- Back and sides of a busway switch box. In mm: x from centreline, y back from door face, z up from lower end.
- End walls, 236 wide and reaching y 166, close z 0 and 432.5; screws at y 28 and 148, 12 inside each end.
- The door, 241 wide inside, laps the sides from y 1.7.
- Ledges sit on both sides at y 130, z 98 to 336.
- Through the back (y 167.5): contact housings 59 x 31 at (9.5, 361.5), (-9.5, 296.5); hook 3 thick at x 50, z 210 to 262.
- Bolted there: rear plate (±103, 217.5/385.5), contact block (-48, 339), (48, 319), standoffs (-88, 133.5/256.5), earth lug (88, 73.5) with a 17 x 2.5 rib 10.5 lower.
- Conduits of 1 and 1 1/2 inch enter either side below the ledges.
- Load 330 N: 17 kg plus 160 N pull. Lifted overhead. Dry room. 2,000 yearly.

Other pieces close the front and both ends, so one sheet folded into a U is enough. I use 1.5 mm DC01 steel, which bends to a radius of one thickness. The blank is about 0.244 m² and weighs 2.9 kg; each further millimetre would add 1.9 kg to an overhead lift.

A turret punch cuts it, because the knockouts must be half sheared and a laser can't do that. Each slug is pushed in 0.8 mm, which leaves 0.7 mm holding it. Both sides have a 35 and a 50 mm knockout, 18.5 mm apart and well clear of the rear bends.

The back has two 62 x 34 mm windows, about 1.5 mm clear of the contact housings, and a 6 x 56 mm slot for the hook. An M5 thread would get under two turns in this sheet, so the rear holes take clinch nuts and clinched standoffs. A 17.6 x 2.9 mm slot holds the earth lug's rib, so tightening the wire can't turn the lug. Powder coat suits the dry room, but it insulates, and the box is earthed through this sheet. So the steel is masked bare under the earth lug, round the four rear plate screws and under the heads of the eight side screws.

CAD program (CadQuery, mm):

```python
"""Body. Its lower end is at z = 0, but the heights in the constants count from BOX_Z = 22.5 below that end."""

import cadquery as cq

SKIN = 1.5
M5_CLEAR = 5.5
CLINCH_D = 6.4
CLINCH_M6 = 8.7
STANDOFF_D = 7.1
PLAY = 0.2
DOOR_Z = 20
BOX_W = 239
BOX_H = 432.5
DEPTH = 167.5
RIM = SKIN + PLAY
BOX_Z = DOOR_Z + 2.5
LID = BOX_Z + BOX_H
END_SCREW_Y, END_SCREW_IN = (28, 148), 12
SIDE_SCREWS = [(y, z) for z in (LID - END_SCREW_IN, BOX_Z + END_SCREW_IN) for y in END_SCREW_Y]
KNOCKOUTS, KNOCKOUT_Z, KNOCKOUT_H = [(64, 35), (125, 50)], 74, 0.8
LUG_W = 17
LUG_SEAT = 9
LUG_RIB = 2.5
LUG_END = -LUG_SEAT - PLAY - LUG_RIB
STAB_PITCH = 19.05
STAB_Z = 351.5
STAB_ROWS = 65
UPPER, LOWER = STAB_Z + STAB_ROWS / 2, STAB_Z - STAB_ROWS / 2
WINDOWS, WINDOW = [(STAB_PITCH / 2, UPPER), (-STAB_PITCH / 2, LOWER)], (62, 34)
STAB_SCREWS = [(-48, STAB_Z + 10), (48, STAB_Z - 10)]
REAR_SCREWS = [(x, z) for x in (-103, 103) for z in (240, 408)]
HOOK_X, HOOK_SLOT, HOOK_SLOT_Z = 50, (6, 56), 258
NEUTRAL_X = -88
NEUTRAL_Z = 199
EARTH = (88, 96)
SUPPORT_HOLES = (-43, 80)
STANDOFFS = [(NEUTRAL_X, NEUTRAL_Z + z) for z in SUPPORT_HOLES]


def block(width, depth, r):
    """A block from the rim back, with its rear upright edges rounded."""
    return (
        cq.Workplane("XY", origin=(0, RIM, 0))
        .box(width, depth - RIM, BOX_H, centered=(True, False, False))
        .edges("|Z and >Y")
        .fillet(r)
    )


body = block(BOX_W, DEPTH, 2 * SKIN).cut(block(BOX_W - 2 * SKIN, DEPTH - SKIN, SKIN))

rear_holes = (
    cq.Workplane("XZ", origin=(0, 0, -BOX_Z))
    .pushPoints(WINDOWS)
    .rect(*WINDOW)
    .pushPoints([(HOOK_X, HOOK_SLOT_Z)])
    .rect(*HOOK_SLOT)
    .pushPoints(REAR_SCREWS + STAB_SCREWS)
    .circle(CLINCH_D / 2)
    .pushPoints(STANDOFFS)
    .circle(STANDOFF_D / 2)
    .pushPoints([EARTH])
    .circle(CLINCH_M6 / 2)
    .pushPoints([(EARTH[0], EARTH[1] + LUG_END + LUG_RIB / 2)])  # for the earth lug's rib
    .rect(LUG_W + 3 * PLAY, LUG_RIB + 2 * PLAY)
    .extrude(-DEPTH)
)
side_holes = (
    cq.Workplane("YZ", origin=(0, 0, -BOX_Z))
    .pushPoints(SIDE_SCREWS)
    .circle(M5_CLEAR / 2)
    .extrude(BOX_W, both=True)
)
body = body.cut(rear_holes).cut(side_holes)

for side in (-1, 1):
    for y, d in KNOCKOUTS:  # for 1 and 1 1/2 inch conduit; single rings
        ring = cq.Workplane("YZ", origin=(side * BOX_W / 2, y, KNOCKOUT_Z - BOX_Z)).circle(d / 2)
        body = body.union(ring.extrude(-side * (SKIN + KNOCKOUT_H)))
        recess = cq.Workplane("YZ", origin=(side * BOX_W / 2, y, KNOCKOUT_Z - BOX_Z)).circle(d / 2)
        body = body.cut(recess.extrude(-side * KNOCKOUT_H))

result = body
```
